- The backbone of a pool cleaner's head: a water tube leaning 45 degrees that carries every other part.
- Datum: z runs up the tube from a point 24 mm above the floor.
- Foot: soft eight-sided groove, 117.2 mm across flats, 3.2 mm high, level, 26 mm above the floor.
- Cartridge, from below: 57.6 mm shoulder seating at z 36, sleeve 50.4 mm tapering to 47.2 at z 156.5, two side barbs at z 14 to 18, two 4 mm keys front and rear.
- Cover and collar, from above: stacked from z 96 to 155; they must not turn. The collar has a snap loop at each side, its bar's upper edge at z 113.
- Wheel: 55.2 mm bore, z 155 to 186.
- Hose swivel: 46.2 mm washer on a face at z 160, kept by a nut with a 50 x 4 mm trapezoidal male thread (20 degree flanks, 49.6 mm over the crests, 46.6 mm at the root); end face at z 187.
- Weights: two of 165 g, inner faces 34 mm off the centre plane, 40 mm above the floor, each held at two points 44 mm apart, centred 3 mm ahead of the foot's axis. Each point is a socket 8.8 mm across and 6 mm deep, with a 4.2 x 13 mm tapping screw that reaches 9 mm past the socket's floor.
- Load: 100 N along the tube, either way: a pull on the hose, or its cuff being pushed on.
- Chlorinated water, mostly shaded. 30,000 yearly.

Nearly everything mates round one axis, so this is a single moulded tube with a level eight-sided flange, 118 mm across flats, at its foot. That squeezes the soft groove by 0.4 mm a side. Being mostly shaded, it can be ABS.

The barrel is 54.6 mm across at the wheel, with a wall of 2.3 mm below its ledge and about 4 mm above, which the thread's relief cuts back to 2.2 mm. Its bore is drafted both ways from a ledge at z 157.6 to 160, where two cores meet. The ledge carries the swivel when it is pushed down: 100 N over 2π x 25 x 2.4 mm is about 0.3 MPa in shear. Bending counts for more: with the load at the ledge's inner edge, 9 mm in, 100 x 9 / (2π x 25 x 2.4² / 6) is about 6 MPa, still far below the 40 MPa or so that ABS yields at. A pull goes to the thread, where three turns share it at under 0.1 MPa in shear.

A shoulder at z 96 supports the cover and collar, and a 4 mm key stops them turning. Two catches, 1 mm high with 35 degree faces, draw the stack down yet release to a hand's pull. A flared groove at the rear of the mouth turns the cartridge until its barbs meet their windows; of the front groove, the level foot leaves only the last 3 mm.

The weights go on four bosses with 3.3 mm pilot holes. The female thread is chased on a lathe into a chamfered relief, which avoids an unscrewing core.

CAD program (CadQuery, mm):

```python
"""Main body."""

import math
import cadquery as cq

LEAN = 45
CROSSING = 24
FLOOR = cq.Location((0, 0, 0), (1, 0, 0), 90 - LEAN) * cq.Location((0, 0, -CROSSING))
DRAFT_ANGLE = 0.6
DRAFT = math.tan(math.radians(DRAFT_ANGLE))
PLAY = 0.2
LATCH_PLAY = 0.3
FLANGE_AF = 118
FLANGE_Z = 26
FLANGE_T = 3.2
BARREL_R, BARREL_WALL, BODY_TOP = 27.3, 2.3, 187
BELL_Z, BELL_R, BELL_BORE_R, SEAT_Z, BAND_R, BAND_Z = -42, 31.8, 29, 36, 33.2, (11, 23)
THREAD_R, THREAD_PITCH, THREAD_DEPTH, THREAD_FLANK = 25, 4, 1.7, 20  # trapezoidal thread, 50 x 4
NUT_TURNS = 4
HELIX_Z = 166.5
JOURNAL_Z = 172.5
RUN_OUT_R, RUN_OUT_Z, RUN_OUT_CHAMFER = 25.1, (163, 169.5), 2
LEDGE_R, LEDGE_Z = 16, (157.6, 160)
KEY_W, KEY_R, KEY_TOP = 4, 30.2, 151
REST_R, REST_Z = 31, 96
CATCH_W, CATCH_H, CATCH_Z, CATCH_L, CATCH_SLOPE = 5, 0.8, 113, 5, 35
GUIDE_W, GUIDE_H, FUNNEL_W, FUNNEL_Z = 4, 1, 34, (-28, 14)
CLIP_W = 12
CLIP_Z = 14
BARB_L = 4
NUT_TURN = 35
BALLAST_X = 34
BALLAST_Y = 3
BALLAST_Z = 40
SCREW_PITCH = 44
BOSS_D, BOSS_SOCKET, PILOT_D, PILOT_FLOORS = 8.4, 6, 3.3, (21, 30.4)


def profile(points, plane="XZ"):
    """A closed outline on a plane."""
    return cq.Workplane(plane).polyline(points).close()


def turned(points):
    """An outline of (radius, z) revolved about the tube's axis."""
    return profile(points).revolve(360, (0, 0, 0), (0, 1, 0))


def ballast_seat(side):
    """The inner face of the right (1) or left (-1) weight, placed from the floor under the foot's axis (y forward, z up). Its own x runs along the cleaner, y up, z outward."""
    return cq.Location(cq.Plane((side * BALLAST_X, BALLAST_Y, BALLAST_Z), (0, side, 0), (side, 0, 0)))


def screw_places(z):
    """A weight's two screws, in its own frame, from the rear to the front on the right side."""
    return [cq.Location((x, 0, z)) for x in (-SCREW_PITCH / 2, SCREW_PITCH / 2)]


def level(height):
    """A plane at that height above the floor, in the tube's frame."""
    return cq.Plane(FLOOR * cq.Location((0, 0, height)))


def octagon(across_flats, plane):
    flat, corner = across_flats / 2, across_flats / 2 * math.tan(math.radians(22.5))
    return profile([(flat, -corner), (flat, corner), (corner, flat), (-corner, flat),
                    (-flat, corner), (-flat, -corner), (-corner, -flat), (corner, -flat)], plane)


def barrel(z):
    """The barrel's outer radius: it widens downward from the wheel's journal."""
    return BARREL_R + (JOURNAL_Z - z) * DRAFT


def helical(points, start, turns):
    """An outline of (radius, z above the helix) swept along the nut's thread from that height."""
    course = cq.Wire.makeHelix(THREAD_PITCH, turns * THREAD_PITCH, THREAD_R, center=cq.Vector(0, 0, start))
    return profile([(radius, z + start) for radius, z in points]).sweep(course, isFrenet=True)


def tooth(root, crest, play=-0.05):
    """The section of the nut's thread from its root radius to its crest; with a play above zero, that of the body's groove."""
    half = lambda radius: THREAD_PITCH / 4 + play + (THREAD_R - THREAD_DEPTH / 2 - radius) * math.tan(math.radians(THREAD_FLANK))
    return [(root, -half(root)), (crest, -half(crest)), (crest, half(crest)), (root, half(root))]


def thread_groove():
    return tooth(THREAD_R - THREAD_DEPTH - 0.3, THREAD_R, 0.05)


def body_bore():
    """Bell, cartridge seat and barrel, drafted both ways from the ledge that carries the hose swivel."""
    seat, under, crest = barrel(SEAT_Z) - BARREL_WALL, barrel(LEDGE_Z[0]) - BARREL_WALL, THREAD_R - THREAD_DEPTH + 0.1
    mouth = BELL_BORE_R + (SEAT_Z - BELL_Z) * DRAFT
    # Grooves for the cartridge's two keys: the flared rear one turns it until its clips face their windows; the level foot leaves only the last 3 mm of the front one
    side = [(FUNNEL_W / 2, FUNNEL_Z[0]), (GUIDE_W / 2 + 2 * PLAY + 0.1, FUNNEL_Z[1]), (GUIDE_W / 2 + PLAY, SEAT_Z)]
    guides = turned([(0, BELL_Z), (mouth + GUIDE_H, BELL_Z), (BELL_BORE_R + GUIDE_H, SEAT_Z), (0, SEAT_Z)]).intersect(
        profile(side + [(-x, z) for x, z in side[::-1]]).extrude(BAND_R, both=True)
    )
    bore = turned([(0, BELL_Z - 1), (mouth, BELL_Z - 1), (BELL_BORE_R, SEAT_Z), (seat + 0.4, SEAT_Z), (seat, SEAT_Z + 0.4),
                   (under, LEDGE_Z[0] - 0.6), (under - 0.6, LEDGE_Z[0]), (LEDGE_R + 1, LEDGE_Z[0]), (LEDGE_R, LEDGE_Z[0] + 1), (LEDGE_R, LEDGE_Z[1]), (crest, LEDGE_Z[1]),
                   (crest + (BODY_TOP - LEDGE_Z[1]) * DRAFT * 0.9, BODY_TOP - 1), (THREAD_R - 0.3, BODY_TOP), (0, BODY_TOP)])
    return bore.union(guides)


def body_moulding():
    """The main body before its thread is cut."""
    foot = level(FLANGE_Z)
    flange = octagon(FLANGE_AF, foot).extrude(FLANGE_T + 1).intersect(
        cq.Workplane(cq.Plane(foot.origin, foot.yDir, (1, 0, 0)))
        .rect(FLANGE_AF - 0.1, 2 * FLANGE_T)
        .extrude(FLANGE_AF, both=True, taper=DRAFT_ANGLE)
    )

    # The collar's loops snap under them; their sloping faces draw collar and cover down onto the shoulder, and let go at a hand's pull once nut and wheel are off
    edge, slope = barrel(CATCH_Z) + PLAY, math.tan(math.radians(CATCH_SLOPE))
    catches = turned([(edge - 1, CATCH_Z - slope), (edge + CATCH_H, CATCH_Z + CATCH_H * slope), (edge + CATCH_H, CATCH_Z + 1), (edge - 1, CATCH_Z + CATCH_L + 1)]).intersect(
        cq.Workplane("XY").box(4 * edge, CATCH_W, 4 * CATCH_Z)
    )

    body = turned([(0, BELL_Z), (BAND_R - 0.4, BELL_Z), (BAND_R - 1, BAND_Z[0] - 1), (BAND_R, BAND_Z[0]), (BAND_R, BAND_Z[1]), (BELL_R, BAND_Z[1] + 1), (BELL_R, SEAT_Z + 1), (barrel(SEAT_Z + 4), SEAT_Z + 4),
                   (barrel(REST_Z - 3), REST_Z - 3), (REST_R, REST_Z - 2), (REST_R, REST_Z), (barrel(REST_Z), REST_Z),
                   (BARREL_R, JOURNAL_Z), (BARREL_R, BODY_TOP - 0.5), (BARREL_R - 0.5, BODY_TOP), (0, BODY_TOP)])
    body = body.cut(cq.Workplane(foot).rect(200, 200).extrude(-100)).union(flange)

    # Key for cover and collar, above the shoulder that they stand on
    key = profile([(THREAD_R, REST_Z - 1), (KEY_R, REST_Z - 1), (KEY_R, KEY_TOP - 2), (THREAD_R, KEY_TOP + 2)], "YZ").extrude(KEY_W / 2, both=True)
    body = body.union(key).union(catches)

    # Bosses that the two weights are screwed to
    face = BALLAST_X + BOSS_SOCKET
    for side in (1, -1):
        for place, floor in zip(screw_places(-BALLAST_X)[::side], PILOT_FLOORS):
            seat = FLOOR * ballast_seat(side) * place
            boss = cq.Solid.makeCone(BOSS_D / 2 + face * DRAFT, BOSS_D / 2, face)
            pilot = cq.Solid.makeCone(PILOT_D / 2 - 0.05, PILOT_D / 2 + 0.08, face - floor)
            body = body.union(cq.Workplane(obj=boss.moved(seat)))
            body = body.cut(cq.Workplane(obj=pilot.moved(seat * cq.Location((0, 0, floor)))))

    body = body.cut(body_bore())

    # Windows for the cartridge's clips
    width, height, reach = CLIP_W + 4 * PLAY, BARB_L + LATCH_PLAY, BAND_R + 1
    middle = CLIP_Z + BELL_BORE_R * DRAFT - LATCH_PLAY + height / 2
    for side in (1, -1):
        window = (
            cq.Workplane("YZ", origin=(0, 0, middle))
            .rect(width, height)
            .workplane(offset=side * reach)
            .rect(width + 2 * reach * DRAFT, height + 2 * reach * DRAFT)
            .loft(ruled=True)
        )
        body = body.cut(window)
    return body


def make_main_body():
    # Four turns of thread for the nut, chased into a chamfered relief instead of moulded on an unscrewing core
    low, high = RUN_OUT_Z
    body = body_moulding().cut(
        turned([(0, low), (RUN_OUT_R, low), (RUN_OUT_R, high), (RUN_OUT_R - RUN_OUT_CHAMFER, high + RUN_OUT_CHAMFER), (0, high + RUN_OUT_CHAMFER)])
    )
    coil = helical(thread_groove(), HELIX_Z, 1).val()
    coils = [coil.moved(cq.Location((0, 0, k * THREAD_PITCH), (0, 0, 1), NUT_TURN)) for k in range(NUT_TURNS + 2)]
    return cq.Workplane(obj=body.val().cut(*coils).clean())


result = make_main_body()
```
